The robot's cables end in a terminal box on its foot. A steel frame forms the rear, roof and floor; please design the piece that closes the front and both sides. We build 200 a year.

Datum is the middle of the frame's front lips, x forward, y left, z up. The frame is 155 mm wide and 220 high, and its rear face is at x = −131. Its front corners are cut back to y ±73 over the first 10 mm, to leave room for bends. The lips have M4 threads at y ±55, z ±86. Earth terminals sit on both faces of the front at y 45, z −25, on one M5 screw.

The right side carries a 2 kg electronics box centred at x −73, z 8, with its forward axis tipped 25° down. Its four M4 screws, on a 56 mm square, reach 4 mm beyond its back. Its cables need a 30 mm hole, 41 mm up the tilted centre line. The terminal box holds 400 V leads. It stands on a flat pad of the foot, and a lid on a gasket covers the roof and its seams. Expect dust, splashes and boots.

Three sides of a box with straight edges are one strip of sheet with two bends. A casting would need a pattern for nothing, and a welded box would need grinding.

I take 4 mm S235, cut by laser and bent to a U with 4 mm inner radii. The thickness comes from the threads: the electronics box's screws reach only 4 mm, and 4 mm gives M4 nearly six turns and the M5 earth screw five, so neither needs a welded nut. It also stands a boot.

Inside, the sides are 156 mm apart, half a millimetre clear of the frame on each side. They run back 135 mm from the front's outer face, flush with the frame's rear. Left open, the half-millimetre seams up the two rear edges would let dust and splashes reach the 400 V leads. So I have both seams, 220 mm long, and the joint with the foot filled with a bead of neutral silicone sealant, once the shell is screwed on and before the robot is powered. Whoever takes the shell off cuts the bead, and lays a new one afterwards. The front has four 4.5 mm holes over the lips' threads. The right side has the four tilted M4 threads and the 30 mm cable hole. The holes are cut flat and tapped after bending; then the piece is tumbled and powder-coated, with the threads and the earth terminals' faces masked.

The model, in CadQuery:

```python
"""Connector box shell. The axes point as in the brief, but the origin is the robot's: the brief's datum lies at (-359, 0, 148)."""

import math
import cadquery as cq

CLEAR = {3: 3.4, 4: 4.5, 5: 5.5, 6: 6.6, 8: 9, 10: 11, 20: 22}  # ISO 273 medium


def corners(x, y, at=(0, 0)):
    return [(at[0] + i * x, at[1] + j * y) for i, j in ((1, 1), (-1, 1), (-1, -1), (1, -1))]


TOWER_REAR = -490  # flush with the frame's rear; silicone fills the seams there
TOWER_FRONT = -355
TOWER_HALF = 82
TOWER_FOOT = 38
TOWER_TOP = 258
TOWER_SHEET = 4
TOWER_EARTH = (45, -25)
TOWER_FACE = cq.Plane((TOWER_FRONT, 0, (TOWER_FOOT + TOWER_TOP) / 2), (0, 1, 0), (1, 0, 0))
TOWER_SCREWS = corners(55, (TOWER_TOP - TOWER_FOOT) / 2 - 24)
BOX_SEAT = cq.Plane((-432, -TOWER_HALF, 156), (math.cos(math.radians(25)), 0, -math.sin(math.radians(25))), (0, -1, 0))
BOX_SCREWS = corners(28, 28)
BOX_HOLE = 30
BOX_HOLE_AT = (0, 41)


def block(front, half, radius):
    """A block from the tower's rear to its front, with rounded front corners."""
    return (
        cq.Workplane("XY", origin=(TOWER_REAR, 0, TOWER_FOOT))
        .box(front - TOWER_REAR, 2 * half, TOWER_TOP - TOWER_FOOT, centered=(False, True, False))
        .edges("|Z and >X")
        .fillet(radius)
    )


blank = block(TOWER_FRONT, TOWER_HALF, 2 * TOWER_SHEET).cut(
    block(TOWER_FRONT - TOWER_SHEET, TOWER_HALF - TOWER_SHEET, TOWER_SHEET)
)

# front
piece = (
    blank.copyWorkplane(cq.Workplane(TOWER_FACE))
    .pushPoints(TOWER_SCREWS)
    .hole(CLEAR[4], TOWER_SHEET)
    .pushPoints([TOWER_EARTH])
    .hole(5, TOWER_SHEET)
)

# side
result = (
    piece.copyWorkplane(cq.Workplane(BOX_SEAT))
    .pushPoints([BOX_HOLE_AT])
    .hole(BOX_HOLE, TOWER_SHEET)
    .pushPoints(BOX_SCREWS)
    .hole(4, TOWER_SHEET)
)
```
